A rock breaker's turret holds the boom's foot between two upright side plates. This is the left one; 40 are needed a year. Sizes are in mm, x forward from the slewing axis and y up from the deck.

- Boom foot pin at (15, 660), about 200 kN on this plate. Lift cylinder pin at (450, 130), about 101 kN. Both are 70 pins in welded bosses of 105 outside.
- The lift cylinder works beside the inner face. From 124 off its pin it is 121 thick and reaches 21 past that face, and it leans back up to 6.5° from upright.
- Each pin is kept by an M16 bolt, at (-67, 612) and (355, 138).
- The plate stands on the deck, which here reaches x = ±411.
- A cross wall meets the inner face at x = -125 to -100. A front plate 25 thick meets it too, from x = 305 to 330 at the deck, curving back to (-15, 500). A rib stands against the outer face at x = -153 to -127, up to y = 600. A valve shelf's arm meets the rear edge at x = -335, y = 480 to 625.
- A radio receiver hangs outside on four M8 screws, 176 × 220 apart, centred on (25, 412). Its leads go in through this plate, below it.
- Fitters must reach bolts on the deck near x = 0, behind this plate.
- Outdoors, among dust and flying stones.

Two pins far apart, one of them beyond the deck's edge, call for one stiff plate with a toe. I plasma cut it from 31.75 mm S355. In the bosses the foot pin then bears at 200,000 / (70 × 31.75) = 90 MPa and the lift pin at 46.

The toe is a 76 radius round the lift pin, which leaves 23 of plate outside the boss, and it runs into the front edge through concave curves. That edge slopes back and clears the lift cylinder's round barrel by 25. Plasma leaves a hole in this thickness about 1 out of size and tapered, so the boss holes are cut at 99 and then bored. They are 105.4, so the bosses slip in for welding; their bores are finished in line afterwards.

A doorway 203 wide and 250 high, open to the deck and with 35 corners, lets in a hand, a wrench and the receiver's leads. The M16 threads go right through. The receiver's M8 threads are blind, from the outer face. The upper rear has a 45 eye and a 92 × 52 opening. Outline and openings get a 0.5 chamfer, since hands and hoses meet them.

The part in CadQuery (millimetres):

```python
"""Left cheek, the turret's left side plate. Here the deck is at y = 570, and the outer face at z = 0."""

import math
import cadquery as cq

T32 = 31.75
WELD_GAP = 0.4  # on the diameter, where a boss is set into its hole
BREAK = 0.5  # chamfer on the edges of the outline and the openings
BOSS_D = 105
FLAG_ARM = 95
DECK_TOP = 570
FOOT = (15, 1230)
LIFT_BASE = (450, 700)
CHEEK_BACK = -335
CHEEK = [(400, DECK_TOP), (405, 595, -22), (*LIFT_BASE, 76), (400, 806, -34), (70, 1272, 80), (-130, 1292, 62), (CHEEK_BACK, 1200), (CHEEK_BACK, DECK_TOP)]
CHEEK_WINDOW, CHEEK_PORT, CHEEK_EYE = (-88, 115, 820, 35), (-228, 1148, 92, 52), (-155, 1272, 45)
RECEIVER = (25, 982)
RECEIVER_FEET = (88, 110)
FLAG_TURN = {"foot": -150, "lift": 175}


def polar(origin, length, angle):
    return origin[0] + length * math.cos(math.radians(angle)), origin[1] + length * math.sin(math.radians(angle))


def heading(a, b):
    return math.degrees(math.atan2(b[1] - a[1], b[0] - a[0]))


def radius(item):
    return item[2] if len(item) > 2 else 0


def runs(path):
    """The straights (start, end, heading) of a line that is laid round circles like a belt; a negative radius turns right."""
    found = []
    for a, b in zip(path, path[1:]):
        way = heading(a, b) + math.degrees(math.asin((radius(a) - radius(b)) / math.dist(a[:2], b[:2])))
        found.append((polar(a, radius(a), way - 90), polar(b, radius(b), way - 90), way))
    return found


def turn_between(before, after, r):
    """Degrees that a line turns on a circle of signed radius r."""
    return math.copysign(math.copysign(1, r) * (after[2] - before[2]) % 360, r)


def outline(path):
    """The closed line round a path that starts at a sharp corner."""
    straights = runs([*path, path[0]])
    line = cq.Workplane("XY").moveTo(*straights[0][0]).lineTo(*straights[0][1])
    for circle, before, after in zip(path[1:], straights, straights[1:]):
        if r := radius(circle):
            middle = polar(circle, r, before[2] + turn_between(before, after, r) / 2 - 90)
            line = line.threePointArc(middle, after[0])
        line = line.lineTo(*after[1])
    return line.close()


def flag_bolt(pin, name):
    return polar(pin, FLAG_ARM, FLAG_TURN[name])


RECEIVER_POINTS = [(RECEIVER[0] + i * RECEIVER_FEET[0], RECEIVER[1] + j * RECEIVER_FEET[1]) for i in (-1, 1) for j in (-1, 1)]
FLAG_BOLTS = [flag_bolt(LIFT_BASE, "lift"), flag_bolt(FOOT, "foot")]
FLAG_BOLT_D = 16
RECEIVER_M, RECEIVER_THREAD = 8, 16
RECEIVER_DRILL, RECEIVER_DEPTH = 6.8, 19

back, front, top, corner = CHEEK_WINDOW
window = (
    cq.Workplane("XY", origin=(back, DECK_TOP - 2 * corner, 0))
    .box(front - back, top - DECK_TOP + 2 * corner, T32, centered=False)
    .edges("|Z")
    .fillet(corner)
)
port = cq.Workplane("XY").center(*CHEEK_PORT[:2]).rect(*CHEEK_PORT[2:]).extrude(T32).edges("|Z").fillet(10)
eye = cq.Workplane("XY").center(*CHEEK_EYE[:2]).circle(CHEEK_EYE[2] / 2).extrude(T32)

part = (
    outline(CHEEK)
    .extrude(T32)
    .cut(window)
    .cut(port)
    .cut(eye)
    .faces("|Z")
    .edges()
    .chamfer(BREAK)
)

bosses = cq.Workplane("XY").pushPoints([FOOT, LIFT_BASE]).circle((BOSS_D + WELD_GAP) / 2).extrude(T32)
flag_bolts = cq.Workplane("XY").pushPoints(FLAG_BOLTS).circle(FLAG_BOLT_D / 2).extrude(T32)
part = part.cut(bosses).cut(flag_bolts)

# blind tapped hole, which ends in the drill's point
r, full = RECEIVER_DRILL / 2, RECEIVER_M / 2
tapped = (
    cq.Workplane("XZ")
    .polyline([(0, 0), (full, 0), (full, RECEIVER_THREAD), (r, RECEIVER_THREAD), (r, RECEIVER_DEPTH), (0, RECEIVER_DEPTH + 0.6 * r)])
    .close()
    .revolve(360, (0, 0), (0, 1))
)
for x, y in RECEIVER_POINTS:
    part = part.cut(tapped.translate((x, y, 0)))

result = part
```
